- Joins a removable nose to an aircraft's pod, carries the camera bracket and stops the battery. Datum: x from the middle, y aft from the wing's leading edge, z up from the skid's sole.
- The pod's skins, 1.2 mm thick, end at y −268: half width 38, z 15 to 91. Above z 75 this outline is a hatch, which lifts off.
- The nose, 2 mm thick, slides on from ahead and ends at y −271.2; one M3 screw a side at y −277, z 53.
- A battery pad, 42 wide and 40 high, centred at z 51, bears at y −260 with 153 N in a hard stop.
- Tray tabs: x ±13 to 19, z 25 to 28. Rail tabs: x ±27 to 30, z 71.8 to 74.8. Both come from behind.
- Camera bracket: two M3 screws from ahead, x ±10, z 33.
- Leads pass at x ±26.7, z 60.5; cooling air must reach the battery.
- 100 pieces each year.

Several neighbours meet here from different directions, so one printed piece in PA12 locates them all. Separate plates would add up their errors.

A spigot reaches 15 mm ahead of the joint and fits inside the nose with 0.2 mm of play. Behind it a raised band gives the pod's skins a shoulder to close against, and an 8 mm rim lines them for the glue. Above z 75 the rim only backs the hatch and stays dry. It is straight while the skins flare, so the gap grows from 0.2 mm at its front to 0.9 mm at its back and needs a thickened epoxy.

The battery's 153 N over 42 × 40 mm is only 0.09 MPa. The stop wall is 8 mm deep; two pockets from the front save material and leave a 3 mm web. The load bends the 2.5 mm plate round this wall. The openings leave about 87 mm of plate along the wall's edges, held at both ends over 15 mm to the rim: 153 × 15 / 2 = 1150 N·mm on 87 × 2.5² / 6 = 91 mm³ is 13 MPa, and printed PA12 bears over 40.

Slots take the tabs of tray and rails. Windows of 9.4 × 17 mm pass the leads beside the battery, and two 20 × 6 mm slots let in air. From the upper one it passes over the pack. The lower one opens below the tray, where the ribs of the belly frame shut the way aft, so its air turns up ahead of the tray and passes beside the pack. The screws of nose and bracket turn in metal inserts, because the nose comes off for repairs.

The part in build123d (millimetres):

```python
"""Nose frame. Its back is the flat wall that stops the battery."""

import math
from bisect import bisect
from functools import cache
from itertools import accumulate
from build123d import *

PLAY = 0.2  # room round printed and laser-cut pieces
PLY = 3
M3_INSERT = 4
POD = [(-268, 38, 15, 91), (-200, 43, 9, 101), (-130, 46, 7, 108), (-50, 46, 7, 108), (20, 43, 11, 105), (110, 32, 32, 99), (200, 18, 53, 90), (275, 10.6, 64.4, 85.6)]  # y, half width, belly, back
SEAM_Y, POD_END = POD[0][0], POD[-1][0]
FULLNESS, POD_DRAFT, POD_WALL = 2.5, 3, 1.2
NOSE_Y = -382
NOSE_Z = 53
NOSE_RUN = 150
NOSE_WALL = 2
NOSE_SCREW_Y, NOSE_SCREW_SEAT, SPIGOT, PLUG_IN = -277, 37.2, 15, 8
SEAM_RING = 3  # the dark band behind the nose
HATCH_Z = 75
RAIL_TAB = (27, 30)
WING_BULKHEADS = (45, 131)
TRAY_Z = 25
TRAY_TABS = (13, 19)
STOP_Y, STOP_PAD, LEAD_WINDOW = SEAM_Y + PLUG_IN, (42, 40, 5), (26.7, 60.5, 9.4, 17)  # the pack's padded front wall, and the leads' ways beside it
BRACKET_SCREW_X = 10
BRACKET_SCREW_Z = 33
LEFT, RIGHT = 1, -1


def tan(a):
    return math.tan(math.radians(a))


def block(x, y, z):
    """A box between limits."""
    low = Vector(min(x), min(y), min(z))
    return Solid.make_box(*(Vector(max(x), max(y), max(z)) - low), Plane(low))


def bar(start, way, d, length):
    return Solid.make_cylinder(d / 2, length, Plane(start, z_dir=way))


def blend(rows, at):
    """The rows' values at a place between them, on curves that never overshoot."""
    rates = [[(v - u) / (b[0] - a[0]) for u, v in zip(a, b)] for a, b in zip(rows, rows[1:])]
    slopes = [rates[0], *([2 * p * q / (p + q) if p * q > 0 else 0 for p, q in zip(a, b)] for a, b in zip(rates, rates[1:])), rates[-1]]
    k = min(max(bisect([r[0] for r in rows], at) - 1, 0), len(rows) - 2)
    h = rows[k + 1][0] - rows[k][0]
    t = (at - rows[k][0]) / h
    return [(1 + 2 * t) * (1 - t) ** 2 * a + t * (1 - t) ** 2 * h * p + t * t * (3 - 2 * t) * b + t * t * (t - 1) * h * q
            for a, b, p, q in zip(rows[k], rows[k + 1], slopes[k], slopes[k + 1])][1:]


def pod_section(y, half, z0, z1, fullness=FULLNESS, rim=None):
    """The pod's outline at y, with draft to each side of the seam. With rim: only its left half, from x = rim."""
    mid, high, edges = (z0 + z1) / 2, (z1 - z0) / 2, []
    for side in (LEFT, RIGHT):
        x0 = rim or 0
        wide = side * half - x0
        lean = tan(POD_DRAFT) * abs(wide)
        turns = [k * math.pi / 400 for k in range(401)]
        rise = [abs(math.sin(t)) ** (2 / fullness) if 0 < k < 400 else 0 for k, t in enumerate(turns)]
        fine = [Vector(x0 + wide * r, y, mid + (high - lean * r) * math.copysign(abs(math.cos(t)) ** (2 / fullness), math.cos(t))) for t, r in zip(turns, rise)]
        run = [0, *accumulate((b - a).length for a, b in zip(fine, fine[1:]))]
        spots = [(bisect(run, s := run[-1] * k / 12) - 1, s) for k in range(1, 12)]
        points = [fine[0], *(fine[i] + (fine[i + 1] - fine[i]) * ((s - run[i]) / (run[i + 1] - run[i])) for i, s in spots), fine[-1]]
        ways = [Vector(way * wide, 0, -lean).normalized() * (run[-1] / 12) for way in (1, -1)]
        edges.append(Edge.make_spline(points, ways, parameters=list(range(13)), scale=False))
    return Wire(edges if rim is None else [edges[0], Edge.make_line((rim, y, z0), (rim, y, z1))])


def pod_outline(y, wall=0.0, rim=None):
    half, z0, z1 = blend(POD, y)
    rounding = min(max((y - WING_BULKHEADS[1]) / (POD_END - WING_BULKHEADS[1]), 0), 1)
    return pod_section(y, half - wall, z0 + wall, z1 - wall, FULLNESS + (2 - FULLNESS) * rounding, rim)


@cache
def nose_body(wall=0.0, past=0.0):
    """The nose's ogive from its tip to the seam, less a wall."""
    _, half, z0, z1 = POD[0]
    ogive = lambda y, w: (1 - (1 - (y - NOSE_Y - w) / (NOSE_RUN - w)) ** 2.2) ** (1 / 2.2)
    sections, tip = [], NOSE_Y + wall
    for k in range(1, 17):
        y = tip + (SEAM_Y + past - tip) * (k / 16) ** 2
        f = ogive(y, wall) / ogive(SEAM_Y, wall)
        high = ((z1 - z0) / 2 - wall) * f
        sections.append(pod_section(y, (half - wall) * f, NOSE_Z - high, NOSE_Z + high))
    return Solid.make_loft(sections)


HATCH_SEAT = HATCH_Z - PLAY
TRAY_TOP = TRAY_Z + PLY

window_x, window_z, *window = LEAD_WINDOW
with BuildPart() as room:
    add(nose_body(NOSE_WALL + PLAY + 2, 3))
    add([bar((side * (NOSE_SCREW_SEAT - 9), NOSE_SCREW_Y, NOSE_Z), (side, 0, 0), 9, 12) for side in (LEFT, RIGHT)], mode=Mode.SUBTRACT)
with BuildPart() as frame:
    add(nose_body(NOSE_WALL + PLAY, 1))
    split(bisect_by=Plane.XZ.offset(SPIGOT - SEAM_Y), keep=Keep.BOTTOM)
    add(nose_body() & block((-50, 50), (SEAM_Y - SEAM_RING, SEAM_Y - PLAY), (0, 100)))  # the shoulder for both shells, less their bond line
    add(room.part, mode=Mode.SUBTRACT)
    add(Solid.extrude(Face(pod_outline(SEAM_Y, POD_WALL + PLAY)), (0, PLUG_IN, 0)))
    add(Solid.extrude(Face(pod_outline(SEAM_Y + 2.5, POD_WALL + 2.5)), (0, PLUG_IN, 0)), mode=Mode.SUBTRACT)
    add(block((-STOP_PAD[0] / 2, STOP_PAD[0] / 2), (SEAM_Y, STOP_Y), (TRAY_TOP + PLAY, HATCH_Z - 2)))
    with BuildSketch(Plane.XZ.offset(-SEAM_Y)):  # pockets in its front
        with Locations((0, window_z - 1)):
            with GridLocations(STOP_PAD[0] / 2 - 1, 0, 2, 1):
                RectangleRounded(17, 21, 3)
    extrude(amount=3 - PLUG_IN, mode=Mode.SUBTRACT)
    with BuildSketch(Plane.XZ.offset(-SEAM_Y)):
        with Locations((window_x, window_z), (-window_x, window_z)):
            RectangleRounded(*window, 3)
        with Locations((0, TRAY_Z - 1), (0, HATCH_Z + 5)):  # cooling air for the pack's top and sides
            SlotOverall(20, 6)
        with Locations(*[(side * sum(TRAY_TABS) / 2, TRAY_Z + PLY / 2) for side in (LEFT, RIGHT)]):
            Rectangle(TRAY_TABS[1] - TRAY_TABS[0] + PLAY, PLY + PLAY)
        with Locations(*[(side * sum(RAIL_TAB) / 2, HATCH_SEAT - PLY / 2) for side in (LEFT, RIGHT)]):
            Rectangle(RAIL_TAB[1] - RAIL_TAB[0] + PLAY, PLY + PLAY)
    extrude(amount=-PLUG_IN, mode=Mode.SUBTRACT)
    for side in (LEFT, RIGHT):
        add(bar((side * BRACKET_SCREW_X, SEAM_Y, BRACKET_SCREW_Z), (0, 1, 0), M3_INSERT, 5.5), mode=Mode.SUBTRACT)
        add(bar((side * (NOSE_SCREW_SEAT + 1), NOSE_SCREW_Y, NOSE_Z), (-side, 0, 0), M3_INSERT, 12), mode=Mode.SUBTRACT)

result = frame.part
```
